- Job: carry blue light from five LEDs to five windows in the nose of a pool robot, and house their circuit board.
- Datum: floor on the centre line, right is −x, y rearward, z up, mm.
- Windows: slanted, 13.5 wide and 9 high, pitch 16, from x −45 outward, z 171 to 180. The tops lean 7.5 toward the centre.
- The shell there is 3 thick, or 2.5 in a field sunk 0.5 round the windows, and bowed about an upright axis at y 700. Its outer radius is 903 at the windows' mid-height, where it leans back 32°.
- Board: 91.3 x 14.1 x 1.6, its lit face centred at (−80, −186.5, 175.5) and turned 5° to follow the bow. It is glued in, then covered from behind with 3.5 of liquid resin that mustn't reach the LEDs.
- Fixing: two shell bosses facing down at z 184.55, at (−55, −177) and (−98, −173), for 2.9 screws.
- 3 m of chlorinated water, knocks against pool walls.

Light has to pass and knocks have to be survived, so this is blue-tinted polycarbonate, injection moulded as one bar behind all five windows.

The body is 95 x 18 mm with side walls of 1.7 to 2 mm. Its front follows the shell's inside at 0.1 mm. Five slanted blocks rise from it into the windows. They stand 0.2 mm proud of the sunk field but 0.3 mm below the shell round it, so against a flat wall the shell takes a scrape first.

Their play falls from 0.46 mm a side at the foot of the innermost block to 0.15 mm at the top outer corner of the outermost, because the drafts of block and window close the gap toward the rear. Blocks 0.15 mm larger on every edge would have none left at that corner, where moulding tolerances could jam them.

The LED chamber is 87.6 x 12 mm, smaller than the board. That leaves a ledge which laps the board by 1.8 mm at the ends and 1 mm along the sides. Once the board is glued there, the ledge dams the resin.

Two ears take the screws, and are 1.5 mm thick there. Their slots open rearward, along the mould's draw, so they need no slide.

CAD program (build123d, mm):

```python
"""Right light bar."""

import functools
import math
from build123d import *

UP = (0, 0, 1)
AHEAD = (0, -1, 0)
DRAFT = 1
FINE_DRAFT = 0.6
WALL = 3
CLEAR = {2.5: 2.9, 2.9: 3.3, 3: 3.4, 3.5: 3.9, 4.2: 4.6}
CHIN_Z = 101
CREASE_Z = 164
BROW_Z = 235
NOSE_AXIS_Y, CHIN_R, CREASE_R, BROW_R, FOREHEAD_R = 700, 901.5, 910, 850, 235  # the nose is bowed about an upright axis
FIELD_DEPTH = 0.5
LIGHT_X, LIGHT_Z, LIGHT_PITCH, LIGHT_W, LIGHT_H, LIGHT_SLANT, LIGHTS = 45, 171, 16, 13.5, 9, 7.5, 5
LENS_W, LENS_H, LENS_WALL, LENS_BOARD_Y, LENS_TURN, POTTING = 95, 18, 1.6, -186.5, 5, 3.5
LENS_X, LENS_Z = LIGHT_X + ((LIGHTS - 1) * LIGHT_PITCH + LIGHT_W - LIGHT_SLANT) / 2, LIGHT_Z + LIGHT_H / 2
LENS_SCREWS = ((55, -177), (98, -173))
LED_ROOM = (87.6, 12, 1.5)  # the board laps its rim by 1.8 at the ends and 1 at the sides, and has 0.2 of play
BOARD_T = 1.6


def slope(degrees):
    return math.tan(math.radians(degrees))


def polar(radius, degrees, centre=(0, 0)):
    return centre[0] + radius * math.cos(math.radians(degrees)), centre[1] + radius * math.sin(math.radians(degrees))


def level(z):
    return Plane.XY.offset(z)


def across(y):
    """The upright plane at y. Its coordinates are x and z, and it looks ahead."""
    return Plane.XZ.offset(-y)


def rect(width, length, radius=0, at=(0, 0)):
    return [(at[0] + i * width / 2, at[1] + j * length / 2, radius) for i, j in ((1, -1), (1, 1), (-1, 1), (-1, -1))]


def inset(corners, steps):
    """Moves each edge of an anticlockwise outline inward, by one step or by a step of its own."""
    steps = steps if isinstance(steps, (list, tuple)) else [steps] * len(corners)
    moved = []
    for k, p in enumerate(corners):
        before, here, after = (Vector(*q[:2]) for q in (corners[k - 1], p, corners[(k + 1) % len(corners)]))
        a, b = (here - before).normalized(), (after - here).normalized()
        turn = a.cross(b).Z
        q = here + (b * steps[k - 1] - a * steps[k]) / turn
        radius = p[2] if len(p) > 2 else 0
        moved.append((q.X, q.Y, radius and max(radius - math.copysign(1, turn) * min(steps[k - 1], steps[k]), 0.3)))
    return moved


def outline(corners, plane=Plane.XY):
    """A face through corners (u, v) or (u, v, radius)."""
    runs = []
    for k, p in enumerate(corners):
        before, here, after = (Vector(*q[:2]) for q in (corners[k - 1], p, corners[(k + 1) % len(corners)]))
        a, b, radius = (before - here).normalized(), (after - here).normalized(), p[2] if len(p) > 2 else 0
        half = math.radians(a.get_angle(b)) / 2
        reach = radius / math.tan(half)
        runs.append((here + a * reach, here + (a + b).normalized() * (radius / math.sin(half) - radius), here + b * reach) if radius else (here,))
    edges = []
    for run, following in zip(runs, runs[1:] + runs[:1]):
        edges += [Edge.make_three_point_arc(*run)] if len(run) > 1 else []
        edges.append(Edge.make_line(run[-1], following[0]))
    return Face(Wire(edges)).moved(plane.location)


def ruled(*sections):
    """A solid through (corners, plane) sections."""
    return Solid.make_loft([outline(*section).outer_wire() for section in sections], ruled=True)


def tapered(corners, plane, height, draft=DRAFT):
    """An outline raised from its plane, narrowing by one draft or by a draft for each edge."""
    drafts = draft if isinstance(draft, (list, tuple)) else [draft] * len(corners)
    return ruled((corners, plane), (inset(corners, [abs(height) * slope(d) for d in drafts]), plane.offset(height)))


def screw_slot(u, v, way, width):
    """A slot for a screw at u, v that opens along v."""
    return [(u + i * (width / 2 + 0.2 * bool(r)), v + way * (10 if r else -width / 2), 0 if r else width / 2 - 0.1) for i, r in ((-1, 0), (1, 0), (1, 1), (-1, 1))]


def forehead_centre():
    """The centre of the forehead's arc, as a radius about the nose's axis and a height."""
    crease, brow = Vector(CREASE_R, CREASE_Z), Vector(BROW_R, BROW_Z)
    chord = brow - crease
    return (crease + brow) / 2 + Vector(-chord.Y, chord.X).normalized() * math.sqrt(FOREHEAD_R**2 - chord.length**2 / 4)


def forehead(depth, z):
    """The radius about the nose's axis at a height, less a depth."""
    centre = forehead_centre()
    return centre.X + math.sqrt((FOREHEAD_R - depth) ** 2 - (z - centre.Y) ** 2)


@functools.cache
def nose(depth=0.0, upper=True):
    """All that lies behind the bowed front, less a depth: the forehead, or the face below the crease."""
    arc = lambda z: (forehead(depth, z), z)
    face = lambda z: (CHIN_R - depth + (CREASE_R - CHIN_R) * (z - CHIN_Z) / (CREASE_Z - CHIN_Z), z)
    with BuildPart() as body:
        with BuildSketch(Plane((0, NOSE_AXIS_Y, 0), x_dir=AHEAD, z_dir=(-1, 0, 0)).rotated((0, 0, -30))):
            with BuildLine():
                if upper:
                    ThreePointArc(arc(140), arc(200), arc(262))
                    Polyline(arc(262), (400, 262), (400, 140), arc(140))
                else:
                    Polyline(face(0), face(200), (400, 200), (400, 0), close=True)
            make_face()
        revolve(axis=Axis((0, NOSE_AXIS_Y, 0), UP), revolution_arc=60)
    return body.part


def light_windows(side, grow=0.0):
    """The five slanted segments of a light bar."""
    first = [(0, 0), (LIGHT_W, 0), (LIGHT_W - LIGHT_SLANT, LIGHT_H), (-LIGHT_SLANT, LIGHT_H)]
    return [inset([(side * (LIGHT_X + k * LIGHT_PITCH + x), LIGHT_Z + z, 1) for x, z in first[::side]], -grow) for k in range(LIGHTS)]


def lens_plane(side=1):
    """The lit face of a light board."""
    return Plane((side * LENS_X, LENS_BOARD_Y, LENS_Z), x_dir=(*polar(1, side * LENS_TURN), 0), z_dir=(*polar(1, side * LENS_TURN - 90), 0))


def lens_section(depth):
    return inset(rect(LENS_W, LENS_H, 3, (LENS_X, LENS_Z)), depth)


def lens_pocket():
    return tapered(lens_section(LENS_WALL), across(-170), 26, FINE_DRAFT)


def make_left_light_bar():
    back, top = lens_plane().offset(-BOARD_T - POTTING), LENS_Z + LENS_H / 2
    with BuildPart() as lens:
        add(tapered(lens_section(-0.4), across(-215), -42, FINE_DRAFT))
        add(nose(WALL + 0.1), mode=Mode.INTERSECT)
        with BuildPart(mode=Mode.PRIVATE) as ears:
            for x, y in LENS_SCREWS:
                add(tapered(rect(10, LENS_WALL - 0.2, at=(x, top - LENS_WALL / 2 + 0.1)), across(y + 4.5), 12, -FINE_DRAFT))
        split(bisect_by=back, keep=Keep.TOP)
        add(ears.part)
        extrude([outline(screw_slot(x, y, 1, CLEAR[2.9]), level(top - 4)) for x, y in LENS_SCREWS], 6, UP, mode=Mode.SUBTRACT)
        add(tapered(rect(*LED_ROOM, (LENS_X, LENS_Z)), across(-176), 40, FINE_DRAFT) & nose(WALL + 2.1), mode=Mode.SUBTRACT)
        add(lens_pocket().split(lens_plane(), Keep.BOTTOM), mode=Mode.SUBTRACT)
        skin = nose(FIELD_DEPTH - 0.2).cut(nose(WALL + 1))
        add([tapered(window, across(-188), 24, FINE_DRAFT) & skin for window in light_windows(1, -0.1)])  # the outermost has 0.15 of play at its tightest corner
    return lens.part


with BuildPart() as lens:
    add(make_left_light_bar())
    mirror(about=Plane.YZ, mode=Mode.REPLACE)

result = lens.part
```
